This part closes the top of a drone's tailplane, 1,091 mm wide between two fins, and 100 are needed a year for outdoor flying. The section is symmetrical, with a constant chord of 548 mm, of which the elevator takes the last 135, and rises at most 24 mm above the chord plane, where the lower skin's nose meets it. Inside are plywood ribs, stringers about 66 mm apart and a 2 mm spar ahead of the elevator, 90 mm behind the last stringer; the air load is about 0.5 kPa. Four hinge points with 4.5 mm shanks enter from behind, 140 and 420 mm to each side of the middle, with their pins 1.5 mm under the surface and their shanks sloping down forward at 10 degrees to it, which is 6 degrees to the chord plane.

At half a kilopascal, 0.6 mm of ASA sheet is enough, even over the widest gap, the 90 mm between the last stringer and the spar: held at both edges, it is bent there to about 6 MPa, of the 40 or so that ASA bears, and bulges by about 2 mm. Thermoforming gives the full width in one piece, with no seam across the surface.

The skin ends at the chord plane in front and turns down into a wall ahead of the elevator. This wall is bonded to the spar, so that the skin helps to close the section against twisting. It has 3 degrees of draft, and a corner of 2.5 mm radius inside so that the sheet isn't drawn thin there.

The hinge shanks pass through the wall in four 4.7 mm holes. These are drilled along the shanks' own slope, 10 degrees to the surface, so each shank has at least 0.1 mm for glue at its sides and below, and dives away from the surface into its block. So close under the surface, each hole breaks out through the corner, and leaves a notch that is open on top for about 3 mm ahead of the wall. It is the block that holds the shank, not this skin.

The model, in CadQuery:

```python
"""Tailplane upper skin, where it lies in the drone: x from the middle, y aft with the leading edge at 2950, z up with the chord plane at 683."""

import math
import cadquery as cq


def tan(degrees):
    return math.tan(math.radians(degrees))


def sin(degrees):
    return math.sin(math.radians(degrees))


def cos(degrees):
    return math.cos(math.radians(degrees))


SKIN = 0.6
SKIN_CORNER = 2.5
BOND, FILLED_BOND = 0.1, 0.15  # glue lines: between cut faces, and against a curved or free-formed face
BUTT = 0.08  # half the glue line between the rims of two skins
DRAFT = 3
BOOM_X = 582
BOOM_HALF = 36
PANEL_GAP = 0.3
INNER_END = BOOM_X - BOOM_HALF - PANEL_GAP
EDGE = 1.2  # half the thickness of a trailing edge
TAIL_FOIL = [(0, 0), (0.3, 0.7), (1.25, 1.4), (2.5, 1.95), (5, 2.65), (10, 3.45), (20, 4.2), (30, 4.4), (40, 4.25), (50, 3.75)]
TAIL_Z, TAIL_NOSE, TAIL_CHORD, ELEVATOR_CHORD = 683, 2950, 548, 135
TAIL_HALF = INNER_END
KNUCKLE, SHANK, SHANK_LENGTH, SHANK_DIVE = 1.5, 4.5, 28, 10  # barbed hinge points; their shanks dive under the skins
HINGE_GAP = KNUCKLE + FILLED_BOND
SHANK_HOLE = SHANK + 2 * BOND
HINGES = (-420, -140, 140, 420)  # x

# The upper side of the aerofoil, as (aft, up) from the nose: a spline and a straight rear part
points = [cq.Vector(a * TAIL_CHORD / 100, b * TAIL_CHORD / 100) for a, b in TAIL_FOIL]
tail = cq.Vector(TAIL_CHORD, EDGE)
ways = [cq.Vector(0, 1), (tail - points[-1]).normalized()]
marks = [math.sqrt(a) for a, _ in TAIL_FOIL]
curve = cq.Edge.makeSpline(
    points,
    tangents=[ways[0] * (points[1].y / marks[1]), ways[1] * (marks[-1] * TAIL_CHORD / 50)],
    parameters=marks,
    scale=False,
)

# The elevator's hinge line lies just under the straight rear part
aft = ways[1]
out = cq.Vector(-aft.y, aft.x)
hinge = tail - aft * (ELEVATOR_CHORD / aft.x) - out * KNUCKLE


def tailplane_form(wall=0.0):
    """What lies ahead of the hinge and above the chord plane, inset by a wall."""
    spots = [curve.positionAt((k / 22) ** 2) for k in range(23)]
    along = [curve.tangentAt((k / 22) ** 2) for k in range(23)]
    inner = [p + cq.Vector(t.y, -t.x) * wall for p, t in zip(spots, along)]
    speeds = [curve.Length() / 22**2 * 0.9, curve.Length() * 2 / 22]

    # The wall ahead of the hinge
    normal = cq.Vector(cos(DRAFT), sin(DRAFT))
    origin = hinge - normal * (HINGE_GAP + wall)
    corner = inner[-1] + aft * ((origin - inner[-1]).dot(normal) / aft.dot(normal))

    half = TAIL_HALF + wall
    return (
        cq.Workplane("YZ", origin=(-half, TAIL_NOSE, TAIL_Z))
        .spline(
            [(p.x, p.y) for p in inner],
            tangents=[(w.x * s, w.y * s) for w, s in zip(ways, speeds)],
            parameters=list(range(23)),
            scale=False,
        )
        .lineTo(corner.x, corner.y)
        .lineTo(origin.x + origin.y * tan(DRAFT), 0)
        .close()
        .extrude(2 * half)
        .faces(">Y")
        .edges(">Z")
        .fillet(SKIN_CORNER + SKIN - wall)
    )


rim = cq.Workplane("XY", origin=(0, TAIL_NOSE + TAIL_CHORD / 2, TAIL_Z)).box(2 * TAIL_HALF + 10, TAIL_CHORD + 10, 2 * BUTT)

shank = aft * -cos(SHANK_DIVE) - out * sin(SHANK_DIVE)
shank_holes = (
    cq.Workplane(cq.Plane((0, TAIL_NOSE + hinge.x, TAIL_Z + hinge.y), (1, 0, 0), (0, shank.x, shank.y)))
    .pushPoints([(x, 0) for x in HINGES])
    .cylinder(SHANK_LENGTH, SHANK_HOLE / 2)
)

result = tailplane_form().cut(tailplane_form(SKIN)).cut(rim).cut(shank_holes)
```
